- Job: the stand of a robot hand that weighs 0.33 to 0.43 kg and reaches 178 mm above it.
- Datum: centre of the top face, with y towards the back of the hand.
- The hand's wrist ring sits on top: a flat face 35 mm across, a spigot 15.94 mm across and 1.5 mm long, and a 2 mm dowel at y = 12 that stands out 4 mm.
- The ring has four M3 threads, 6 mm deep, on a 26 mm circle at 45° to the axes.
- The table takes screws of up to 4 mm at four points, 47.5 mm from the centre along x and y.
- Loads: a 2 N push at the fingertips must not tip the free-standing hand. Bolted down, it takes a 500 N pull away from the table, 40 mm ahead of the centre.
- Footprint at most 140 mm square; indoors, on view.
- 10,000 a year.

Weight and width keep the hand upright, so this is a solid block of 6061, 120 mm square and 14 mm thick, about 530 g. With the lightest hand that is 8.5 N, and it tips at 8.5 × 59.5 / 192 = 2.6 N.

It is milled from sawn plate in two set-ups, one per face. A 16 mm recess, 2 mm deep, centres the spigot, and a 2.1 mm hole takes the dowel.

The wrist screws come from below in 6.5 mm counterbores, 11 mm deep, so no head shows or touches the table. The 3 mm left under each head lets an M3 × 8 reach 5 mm into the ring. Tilting about the ring's rear edge, the 500 N pull puts about 490 N on each front screw. Sheared round a 5.5 mm head, the 3 mm web sees 490 / 52 = 9 MPa.

Four countersunk 4.2 mm holes take the table screws, and four M3 threads lie on a 95 mm square. The countersinks are 9 mm across, so the head of a 4 mm screw, about 8.4 mm across, lies 0.3 mm below the top face; in a 6.6 mm countersink it would stand 0.9 mm proud. Corners have a 10 mm radius, with a 2 mm chamfer on top.

CAD program (FreeCAD, mm):

```python
"""Display plate. Its underside lies at z = 0, and the datum, the centre of its top face, at z = 14."""

import math

import FreeCAD as App
import Part
from FreeCAD import Vector

PLATE_SIDE, PLATE_T, PLATE_R, PLATE_CHAMFER, PLATE_FOOT_CHAMFER = 120, 14, 10, 2, 0.5
PLATE_HOLES = 47.5
SPIGOT_D = 16
SPIGOT_H = 1.5
WRIST_PCD = 26
WRIST_DOWEL_Y = 12
WRIST_SCREWS = [(WRIST_PCD / 2 * math.cos(math.radians(a)), WRIST_PCD / 2 * math.sin(math.radians(a))) for a in range(45, 360, 90)]
PLATE_SCREW_SEAT = 11
OVERSHOOT = 0.3


def bored(x, y, d, lead=0, depth=None):
    """What a drill or tap takes away from the top face down; right through without a depth."""
    r = d / 2
    bottom = -OVERSHOOT if depth is None else PLATE_T - depth
    cutter = Part.makeCylinder(r, PLATE_T + OVERSHOOT - bottom, Vector(x, y, bottom))
    if lead > d:
        sink = lead / 2 - r
        cutter = cutter.fuse(Part.makeCone(r, lead / 2 + OVERSHOOT, sink + OVERSHOOT, Vector(x, y, PLATE_T - sink)))
    if depth is not None:
        tip = 0.18 * d
        cutter = cutter.fuse(Part.makeCone(0, r, tip, Vector(x, y, bottom - tip)))
    return cutter


PLATE_CORNERS = [(a * PLATE_HOLES, b * PLATE_HOLES) for a, b in ((1, 1), (-1, 1), (-1, -1), (1, -1))]
PLATE_SIDES = [(a * PLATE_HOLES, b * PLATE_HOLES) for a, b in ((1, 0), (0, 1), (-1, 0), (0, -1))]
PLATE_BORES = [*(bored(x, y, 3, 3.6) for x, y in PLATE_CORNERS),
               *(bored(x, y, 4.2, 9) for x, y in PLATE_SIDES),
               bored(0, WRIST_DOWEL_Y, 2.1, 2.6, 5),
               *(bored(x, y, 3.4) for x, y in WRIST_SCREWS),
               *(Part.makeCylinder(6.5 / 2, PLATE_SCREW_SEAT + OVERSHOOT, Vector(x, y, -OVERSHOOT)) for x, y in WRIST_SCREWS)]

plate = Part.makeBox(PLATE_SIDE, PLATE_SIDE, PLATE_T, Vector(-PLATE_SIDE / 2, -PLATE_SIDE / 2, 0))
plate = plate.makeFillet(PLATE_R, [e for e in plate.Edges if abs(e.CenterOfMass.z - PLATE_T / 2) < 1e-4])
plate = plate.makeChamfer(PLATE_CHAMFER, [e for e in plate.Edges if abs(e.CenterOfMass.z - PLATE_T) < 1e-4])
plate = plate.makeChamfer(PLATE_FOOT_CHAMFER, [e for e in plate.Edges if abs(e.CenterOfMass.z) < 1e-4])

spigot_depth = SPIGOT_H + 0.5
plate = plate.cut(Part.makeCylinder(SPIGOT_D / 2, spigot_depth + OVERSHOOT, Vector(0, 0, PLATE_T - spigot_depth)))
for bore in PLATE_BORES:
    plate = plate.cut(bore)

result = plate.removeSplitter()
Part.show(result)
```
